Two of these plain bearings carry the slowest gear shaft in a servo, one at each end, so 2,400 are needed a year. Each goes into a 4.0 mm reamed seat in an aluminium case, 2.6 mm deep from the case's face. The seat's 3.8 mm pilot hole goes on to a flat bottom 3.1 mm from that face. The hardened and ground journal is 2.487 mm in diameter. It wants about 0.013 mm of play, since play here shows directly at the servo's output. The radial load reaches 230 N when the servo stalls, and the free speed is 290 rpm. The shaft's shoulder must run on the bearing and not on the case, but other gears sweep past only 0.5 mm above the face. Grease is put in at assembly, and the range is -40 to +90 °C.

The load is high and the movement slow, which suits greased phosphor bronze on a hardened journal. With 2.5 mm in the seat, the pressure is 230 / (2.487 x 2.5) = 37 MPa at stall.

The outside is 4.02 mm, a press of 0.02 mm in the seat, with a short taper at the end to start it straight. That leaves a wall of 0.76 mm. Pressing closes the bore by about 0.01 mm, most of the play I am allowed. So the bore is turned and reamed to 2.5 mm, and goes through the same reamer again once the bush is in the case. Only then does its size count. The pilot hole leaves 0.6 mm below the bush for the reamer to run out, so the reamer's lead must be shorter than that.

A rim 5 mm across and 0.3 thick gives the shaft's shoulder a bronze face to run on. It also stops the bush at the right depth, and stays 0.2 mm clear of the passing gears. The bore's mouth has a 0.15 mm chamfer, so the journal enters without scraping.

The model, in build123d:

```python
"""Large bush."""

from build123d import *

LEAD_IN = 0.3
PRESS = 0.02
SHAFT_END = 0.15
MESHES = [(0.3, 10, 26), (0.3, 9, 31), (0.3, 9, 33), (0.4, 10, 25), (0.5, 10, 29)]  # module, pinion, wheel
LAST = len(MESHES) - 1
JOURNAL_D = {1: 2, 2: 2, 3: 2, 4: 2.5}
GEAR_EDGE = 0.1
BUSH_L = {2: 1.4, 2.5: 2.5}  # by the bore
BUSH_WALL, BUSH_RIM, BUSH_RIM_T = 0.75, 0.5, 0.3


def turned(points):
    """A half section of (radius, z) points, to revolve about z."""
    with BuildSketch(Plane.XZ) as sketch:
        Polygon(*points, align=None)
    return sketch.sketch


def bush_profile(bore):
    """The outside from the pressed-in end up; z = 0 is the underside of the rim."""
    r, rim = bore / 2 + BUSH_WALL + PRESS / 2, bore / 2 + BUSH_WALL + BUSH_RIM
    return [(r - GEAR_EDGE, -BUSH_L[bore]), (r, LEAD_IN - BUSH_L[bore]), (r, 0), (rim, 0), (rim, BUSH_RIM_T)]


bore = JOURNAL_D[LAST]

with BuildPart() as part:
    revolve(turned([(bore / 2, -BUSH_L[bore]), *bush_profile(bore), (bore / 2 + SHAFT_END, BUSH_RIM_T), (bore / 2, BUSH_RIM_T - SHAFT_END)]), Axis.Z)

result = part.part
```
